When a pallet is set down too far back on a 1,200 kg robot, its frame tips until rubber-like buffers land on the suspension beams, and this piece holds one buffer out from the frame's vertical web. The buffer is 40 mm across and hangs below, on an M8 stud 12 mm long whose axis is 31.5 mm from the web's face; it pushes up with 4.3 kN, which is 2.15 kN for a full pallet centred 400 mm behind the middle, doubled for the bump. We need 1,200 a year, for dusty indoor floors.

The job is a short bracket loaded upwards, 31.5 mm from its root. A plain block of 12.7 mm S235, laser-cut and welded to the web along its straight edge, does it without ribs or folds.

At a width of 50 mm the root sees 4,300 x 31.5 = 135 N m, and 135,000 / (50 x 12.7² / 6) = 101 MPa, under half of the steel's yield. The thickness also takes the whole 12 mm stud in a tapped M8 hole, so no nut is needed on top.

The plate ends 26 mm beyond the hole's centre. That backs the full 40 mm buffer with 6 mm to spare. The two outer corners are rounded to 10 mm.

The part in CadQuery (millimetres):

```python
"""Buffer plate. The origin lies on the stud's axis, in the underside that the buffer seats on; z points up, and the web's face is at x = -31.5."""

import cadquery as cq

PLATE = 9.53
HEAVY = 12.7
BEAM_T = 15.88
WEB_X = 215
WEB_OUT = WEB_X + PLATE
BEAM_OUT = 264
BUFFER_X = BEAM_OUT - BEAM_T / 2

x0, x1 = WEB_OUT - BUFFER_X, 26

plate = (
    cq.Workplane("XY")
    .moveTo((x0 + x1) / 2, 0)
    .rect(x1 - x0, 50)
    .extrude(HEAVY)
    .edges("|Z and >X")
    .fillet(10)
    .faces(">Z")
    .workplane(origin=(0, 0, 0))
    .hole(8)  # M8
)

result = plate
```
